Left side frame of a floor robot; guides its push handle and carries covers. Datum: handle rod's axis at the floor plate's top; x rearward, y outboard, z up, mm.

- Rod, 12 dia: foot at z 61, M5 screw from below; top steadied at z 366 to 369.
- Slider on it, 23 wide, travels between z 61 and 366.
- 5 mm lock pin: at x 40 from z 115 to 320, then 29° forward round (40, 352).
- Latch, inboard: M5 pivot (−39, 340); 3 mm pins (−1.4, 334.6), (−27.6, 295.4).
- Floor screws M4: x −146, −66, 39; y 2.
- Covers: M4 at (−155, 31), (5, 31) and on top (−37, y 2, z 369); 13 mm grommet (−38, 284).
- Tank tray: inboard of y −15.5; ahead of x −75 and above z 90 it reaches y 0.
- The right frame is this one's mirror image. Only there, a roller motor, 42 dia, lying along y at x −104.5, from y −67 to 13, rises through the floor plate to z 1.
- Loads: 800 N at lock pin and latch pivot, 870 N near the rod's top.
- Damp; 1,500 a year.

Rod, lock pin and latch load each other with up to 870 N, so I put all three on one flat plate, which joins them by the shortest way. It is 3 mm aluminium 5052, laser cut and bent: it resists damp uncoated and needs no tool at 1,500 a year. The latch pivot bears on the sheet with 800 / (5 × 3) = 53 MPa. Its hole is cut at 4.5 mm and drilled to 5.1 mm: a 5 mm hole would leave an M5 thread as little as 0.02 mm, less than a laser holds.

The plate's outer face lies 11.8 mm inboard of the rod, 0.3 mm clear of the slider. The top flange has a 12.2 mm hole for the rod. Its edge is 2.7 mm from the start of the bend, where 6 mm is the usual least, so bending would pull it out of round if it were cut full size: it is cut at 5.5 mm, which keeps the 6 mm, and drilled to 12.2 mm after bending. The rod's lower shelf is a tab cut from the plate and bent out; a 9 mm hole in the foot below lets the key reach its screw.

The lock pin's way is 5.6 mm wide. Its curved end stops the tilt. The front edge steps back above z 90 to clear the tank tray. The foot is parted for 52 mm between the front and middle screws, and the tower has a 42 × 110 mm window.

The part in CadQuery (millimetres):

```python
"""Left upright, in the robot's coordinates: the brief's datum lies at (61, -155, 136), and y points inboard here."""

import math
import cadquery as cq

SIDES = (-1, 1)  # left, right
FAR = 600
FRAME_T = 3
CLEAR = {3: 3.4, 4: 4.5, 5: 5.5, 6: 6.6}  # clearance holes
CLINCH = {3: (4.2, 6.4, 1.5), 4: (5.4, 7.9, 2), 5: (6.4, 8.7, 2)}  # clinch nuts: hole, body, height
SHELL_SCREW_X, SHELL_SCREW_Z, SHELL_PEG = (-94, 66), 167, (23, 420)
GROMMET_HOLE = 13
CHASSIS_Z = 133
FLOOR_Z = CHASSIS_Z + FRAME_T
UPRIGHT_Y, TOWER_X, RAIL_X, TOWER_TOP = 140.2, (10, 128), -110, 505
TOP_SCREWS = {"mast": [(-157.5, -48), (-157.5, 48)], "side": [(24, -157), (24, 157)], "rear": [(157.5, -91), (157.5, 91)]}
PIVOT_X, PIVOT_Z, POST_Y, HANDLE_TILT, HANDLE_TRAVEL = 101, 488, 155, 29, 205
ROD_X = PIVOT_X - 40
ROD_D = 12
SLIDER_Z = (-86, 14)
DOWEL_D = 5
LOCK_R = 32
LOCK_SLOT = 5.6
LATCH_AT = (22, 476)
LATCH_OPEN = 6
LATCH_HALF = 9
LATCH_STOP_R = 38
LATCH_SPRING_U = 22
LATCH_PIN_D = 3
ROD_FOOT = PIVOT_Z + SLIDER_Z[0] - HANDLE_TRAVEL
ROLLER_X = (-84, -3)
DECK_X = sum(ROLLER_X) / 2
MOTOR_WINDOW = (DECK_X - 23, DECK_X + 23, 84, 172, 6)
CRADLE_Z = 226
FOOT_SCREWS = {"side": [(x, s * 157) for s in SIDES for x in (-85, -5, 100)], "mast": [(-159, -44), (-159, 44)], "rear": [(188, -58), (188, 58)]}


def polar(radius, degrees, centre=(0, 0)):
    return (centre[0] + radius * math.cos(math.radians(degrees)), centre[1] + radius * math.sin(math.radians(degrees)))


def prism(points, start=-FAR, end=FAR):
    """A polygon through (x, z) or (x, z, corner radius), drawn straight along -y."""
    body = cq.Workplane("XZ", origin=(0, -start, 0)).polyline([p[:2] for p in points]).close().extrude(end - start)
    for x, z, r in (p for p in points if len(p) == 3):
        corner = cq.selectors.NearestToPointSelector((x, -(start + end) / 2, z))
        body = body.edges("|Y").edges(corner).fillet(r)
    return body


def flange(start, end, root, way, reach, radius=4):
    """A square bend that starts at height root and goes up (way 1) or down (way -1), and the outward leg after it."""
    t = FRAME_T
    centre = (-UPRIGHT_Y - 2 * t, root)
    tip = centre[0] - reach
    return (
        cq.Workplane("YZ", origin=(start, 0, 0))
        .moveTo(-UPRIGHT_Y, root)
        .threePointArc(polar(2 * t, way * 45, centre), (centre[0], root + way * 2 * t))
        .lineTo(tip, root + way * 2 * t)
        .lineTo(tip, root + way * t)
        .lineTo(centre[0], root + way * t)
        .threePointArc(polar(t, way * 45, centre), (centre[0] + t, root))
        .close()
        .extrude(end - start)
        .faces("<Y").edges("|Z").fillet(radius)
    )


def drill(plane, points, d, depth=8):
    """Plain holes through a sheet at points on either of its faces."""
    return cq.Workplane(plane).workplane(offset=-depth / 2).pushPoints(points).circle(d / 2).extrude(depth)


def lock_way():
    """The lock pin's way: straight up, then round the raised pivot to an end that stops the handle's tilt."""
    pivot, r = (PIVOT_X, PIVOT_Z), LOCK_SLOT / 2
    top, bottom = PIVOT_Z - LOCK_R, PIVOT_Z - LOCK_R - HANDLE_TRAVEL - 1
    short = math.degrees((LOCK_SLOT - DOWEL_D) / 2 / LOCK_R)
    last = 270 + short - HANDLE_TILT
    inner, outer = LOCK_R - r, LOCK_R + r
    meet = 270 - math.degrees(math.asin(r / outer))  # where the swing's outer side meets the straight
    corner = polar(outer, meet, pivot)
    return (
        cq.Workplane("XZ", origin=(0, FAR, 0))
        .moveTo(PIVOT_X + r, bottom)
        .lineTo(PIVOT_X + r, top)
        .threePointArc(polar(r, 45, (PIVOT_X, top)), (PIVOT_X, top + r))
        .threePointArc(polar(inner, (270 + last) / 2, pivot), polar(inner, last, pivot))
        .threePointArc(polar(r, last - 90, polar(LOCK_R, last, pivot)), polar(outer, last, pivot))
        .threePointArc(polar(outer, (last + meet) / 2, pivot), corner)
        .lineTo(PIVOT_X - r, bottom)
        .threePointArc((PIVOT_X, bottom - r), (PIVOT_X + r, bottom))
        .close()
        .extrude(2 * FAR)
        .edges("|Y").edges(cq.selectors.NearestToPointSelector((corner[0], 0, corner[1]))).fillet(2)
    )


SEATED_PIN = polar(LOCK_R, 270 - HANDLE_TILT, (PIVOT_X, PIVOT_Z))
LATCH_REACH = (SEATED_PIN[0] - LATCH_AT[0], SEATED_PIN[1] - LATCH_AT[1])  # to the seated pin
LATCH_SPRING = dict(wire=0.7, outer=5, active_coils=22, free_length=24, fitted_length=30, ends="hooks")
LATCH_PINS = [polar(LATCH_STOP_R, LATCH_OPEN), (LATCH_SPRING_U, -LATCH_HALF - LATCH_SPRING["fitted_length"] - LATCH_PIN_D / 2)]  # its stop, and its spring's anchor


def latch_place(y):
    """On the latch's pivot: x points to the seated pin, and z to the left."""
    return cq.Plane((LATCH_AT[0], y, LATCH_AT[1]), (LATCH_REACH[0], 0, LATCH_REACH[1]), (0, -1, 0))


def left_upright():
    t, face = FRAME_T, -UPRIGHT_Y - FRAME_T
    low, high, root, (front, rear) = FLOOR_Z + 2 * t, TOWER_TOP - 2 * t, ROD_FOOT - 2 * t, TOWER_X
    reach, tab_end, half = POST_Y + 14 + face - t, ROD_X + 13, 22
    gap = MOTOR_WINDOW[0] - 3, MOTOR_WINDOW[1] + 3  # the foot is parted where the roller motor rises in the right upright, this one's mirror image

    part = prism([(-100, low), (gap[0], low), (gap[0], low + 5, 4), (gap[1], low + 5, 4), (gap[1], low), (118, low), (rear, low + 10), (rear, high - 12, 6), (tab_end + 3, high - 12, 2), (tab_end, high), (front, high),
                  (front, CRADLE_Z, 3), (RAIL_X, CRADLE_Z, 6), (RAIL_X, low + 10)], UPRIGHT_Y, -face)
    relief = [(half + 5, root + 33, 4), (half + 5, root - 5, 2.4), (half, root - 5, 2.4), (half, root)]
    part = part.cut(prism([(ROD_X + u, *rest) for u, *rest in relief] + [(ROD_X - u, *rest) for u, *rest in relief[::-1]]))
    part = part.cut(prism([(36, 290, 12), (78, 290, 12), (78, 400, 12), (36, 400, 12)]))
    part = part.cut(lock_way())

    for start, end in ((-100, gap[0]), (gap[1], 118)):
        part = part.union(flange(start, end, low, -1, 19))
    part = part.union(flange(front, tab_end, high, 1, reach))
    part = part.union(flange(ROD_X - half, ROD_X + half, root, 1, reach - 2))

    floor, foot, top = (cq.Plane.XY(origin=(0, 0, z)) for z in (FLOOR_Z, ROD_FOOT, TOWER_TOP))
    side = cq.Plane.XZ(origin=(0, face, 0))
    rod = [(ROD_X, -POST_Y)]
    return (
        part
        .cut(drill(floor, FOOT_SCREWS["side"][:3], CLEAR[4]))
        .cut(drill(floor, rod, 9))  # for the key
        .cut(drill(foot, rod, CLEAR[5]))
        .cut(drill(top, rod, ROD_D + 0.2))  # cut at 5.5, and drilled to size after bending
        .cut(drill(top, TOP_SCREWS["side"][:1], CLINCH[4][0]))
        .cut(drill(side, [(x, SHELL_SCREW_Z) for x in SHELL_SCREW_X], CLINCH[4][0]))
        .cut(drill(side, [SHELL_PEG], GROMMET_HOLE))
        .cut(drill(latch_place(face), [(0, 0)], 5.1))  # cut at 4.5, and drilled to pass an M5 thread
        .cut(drill(latch_place(face), LATCH_PINS, LATCH_PIN_D))
    )


result = left_upright()
```
